A gear reducer hangs on a turntable's wheel axle, and this part stops it from turning by tying it to a pin 330 mm from the axle's centre, through a rubber bush of 55 mm outside diameter. The reducer's face is 215 mm across with six M12 threads on a 180 mm circle, one of them 10 degrees anticlockwise from the line to the pin, seen from the reducer; an 85 mm hollow shaft stands 5 mm proud of that face and turns. Torque reaches 2,700 N m in either direction, and 120 are needed a year.

At 330 mm, 2,700 N m becomes 8.2 kN at the pin. It acts in the plane of the reducer's face, so a flat plate on edge is the right shape.

The hub copies the 215 mm face and the eye is 90 mm, joined by straight tangents. Where the arm leaves the hub it is still 177 mm wide, and 8.2 kN x 222 mm bends it to about 22 MPa in 15.9 mm S355. The eye keeps 17.5 mm of steel round the bush.

A 100 mm hole clears the turning shaft by 7.5 mm. At each of the six 13.5 mm holes the torque puts 5 kN and the pin's force 1.4 kN, so 6.4 kN at most. The M12 screws have 0.75 mm of play all round, so friction must hold this, or the arm shifts at each reversal and works them loose. Grade 8.8 screws clamp with about 40 kN each, which at a friction of 0.15 on bare metal holds only 6 kN. The screws must therefore be grade 10.9 on hardened washers, tightened to about 120 N m: some 60 kN each, which holds 9 kN.

Laser cutting makes the outline. The eye is cut small and then bored to 54.92 mm, because a bush pressed into a rough cut edge would work loose as the torque reverses. The plate is painted, with the bore, the face that meets the reducer and the washers' seats masked, because paint in the joint would creep and let the screws slacken. The reducer's face must be bare too.

CAD program (CadQuery, mm):

```python
"""Torque arm."""

import math
import cadquery as cq

T16 = 15.88
CLEAR = {5: 5.5, 6: 6.6, 8: 9, 10: 11, 12: 13.5, 16: 17.5, 20: 22}  # ISO 273 clearance holes
FACE_D, FACE_PCD, FACE_SCREWS = 215, 180, 6
ARM_L, ARM_ANGLE, ARM_EYE_D, ARM_BORE = 330, 140, 90, 100
BUSH_OD = 55
ARM_EYE_BORE = BUSH_OD - 0.08


def polar(r, degrees):
    return r * math.cos(math.radians(degrees)), r * math.sin(math.radians(degrees))


def bolt_circle(diameter, count, turn=0):
    """Evenly spaced holes that straddle the x axis, or a line turned from it."""
    return [polar(diameter / 2, turn + (k + 0.5) * 360 / count) for k in range(count)]


ARM_HOLES = bolt_circle(FACE_PCD, FACE_SCREWS, -ARM_ANGLE)

flank = math.degrees(math.acos((FACE_D - ARM_EYE_D) / 2 / ARM_L))
hub = [polar(FACE_D / 2, turn) for turn in (flank, 180, -flank)]
eye = [(ARM_L + x, y) for x, y in (polar(ARM_EYE_D / 2, turn) for turn in (-flank, 0, flank))]
arm = (
    cq.Workplane("XY")
    .moveTo(*hub[0])
    .threePointArc(hub[1], hub[2])
    .lineTo(*eye[0])
    .threePointArc(eye[1], eye[2])
    .close()
    .extrude(T16)
)
holes = (
    cq.Workplane("XY")
    .circle(ARM_BORE / 2)
    .pushPoints(ARM_HOLES)
    .circle(CLEAR[12] / 2)
    .pushPoints([(ARM_L, 0)])
    .circle(ARM_EYE_BORE / 2)
    .extrude(T16)
)

result = arm.cut(holes)
```
